- One of two blades on a rotor that turns anticlockwise, seen from above. Full speed is 5,500 rpm, with 0.3 N of lift a blade.
- Datum: the pivot's axis at the hub's upper face; x outward from the rotor axis, which is at x -5.7; z up, mm.
- Pivot post: 3.0 across, 3.1 high, under a cap that rests on it. The blade must swing freely and straighten by its own spin.
- Stop: a rib on the hub, 1 wide and 0.8 high, runs from the post toward the rotor axis. The blade should meet it at 90° to either side.
- Room: the hub is 5.4 wide, its ends rounded about the pivots; the arm's hinge begins 76.9 from the rotor axis; the arm's top is at z -8.1, rising to -4.9 within 11 of the rotor axis; the cap's rim is at z 3.8, out to 10.9 from the rotor axis.
- It hits grass, walls and fingers.
- 400,000 a year.

Something that strikes walls and fingers should bend and spring back, so the blade is moulded in polypropylene, 0.72 to 0.9 mm thick. Its edges keep a 0.72 mm land, which fills well and isn't sharp.

The tip runs 73.2 mm from the rotor axis, 3.7 mm short of the hinge. The chord falls from 21 mm at the root to 12 at the tip and the angle from about 17° to 12°, because the tip meets the air faster.

The eye is 5.8 mm across with a 3.2 mm bore, and 2.9 mm high, so it stays free under the cap. The blade weighs about 0.78 g with its centre 36 mm out. At 576 rad/s it pulls with 9.3 N, which gives 1.8 MPa in the two sides of the eye.

Below z 0.9 the eye's inner half is cut away to clear the rib. The cut ends in a step 0.5 mm outward of the pivot's centre, half the rib's width, so it lands flat on the rib's side at 90°.

CAD program (CadQuery, mm):

```python
"""Anticlockwise blade."""

import cadquery as cq

PLAY = 0.1
PIVOT_D, PIVOT_H, EYE_D, STOP_RIB_W, STOP_RIB_H = 3, 3.1, 5.8, 1, 0.8
BLADE_ROWS = [(0, (7.8, 2.7), (-14.4, -4.3), 1.3, 0.9), (35, (6.9, 1.9), (-10.1, -2.7), 0.8, 0.75), (70, (6, 1.2), (-5.9, -1.3), 0.5, 0.72)]
BLADE_OUTLINE = [(0, 2), (2.6, 2.6), (6, 7.6), (65.3, 6.1), (67.9, -6.1), (7.3, -13.5), (3.2, -2.8), (0, -2)]
BLADE_EDGE, BLADE_TIP_R = 0.72, 2.5  # the edges keep a land


def blade_line(row, lift, reach=1.08):
    """Three points on a section's camber line, or on its upper (lift 1) or lower (-1) face."""
    _, lead, trail, camber, thick = row
    lead, trail = cq.Vector(*lead), cq.Vector(*trail)
    middle, half = (lead + trail) / 2, (lead - trail) / 2 * reach
    upright = lift / 2 * half.Length / half.x  # from a thickness square to the chord
    edge = cq.Vector(0, upright * BLADE_EDGE)
    points = middle + half + edge, middle + cq.Vector(0, camber + upright * thick), middle - half + edge
    return [(p.x, p.y) for p in points]


def blade_section(row):
    top, bottom = blade_line(row, 1), blade_line(row, -1)
    return (
        cq.Workplane("YZ", origin=(row[0], 0, 0))
        .moveTo(*top[0])
        .threePointArc(top[1], top[2])
        .lineTo(*bottom[2])
        .threePointArc(bottom[1], bottom[0])
        .close()
        .val()
    )


def make_anticlockwise_blade():
    blade = cq.Workplane(obj=cq.Solid.makeLoft([blade_section(row) for row in BLADE_ROWS]))
    outline = (
        cq.Workplane("XY", origin=(0, 0, -10))
        .polyline(BLADE_OUTLINE)
        .close()
        .extrude(20)
        .edges("|Z")
        .edges(">>X[-1] or >>X[-2]")
        .fillet(BLADE_TIP_R)
        .edges("|Z")
        .edges("<Y or >Y")
        .fillet(0.8)
    )
    # the step that meets the hub's rib
    step = cq.Workplane("XY", origin=(STOP_RIB_W / 2 - EYE_D, 0, STOP_RIB_H + PLAY - EYE_D)).box(
        EYE_D, EYE_D + 1, EYE_D, centered=(False, True, False)
    )
    return (
        blade.intersect(outline)
        .cut(cq.Workplane("XY").circle(EYE_D / 2).extrude(-EYE_D))
        .union(cq.Workplane("XY").circle(EYE_D / 2).extrude(PIVOT_H - 2 * PLAY))
        .cut(step)
        .cut(cq.Workplane("XY").cylinder(2 * EYE_D, PIVOT_D / 2 + PLAY))
    )


result = make_anticlockwise_blade()
```
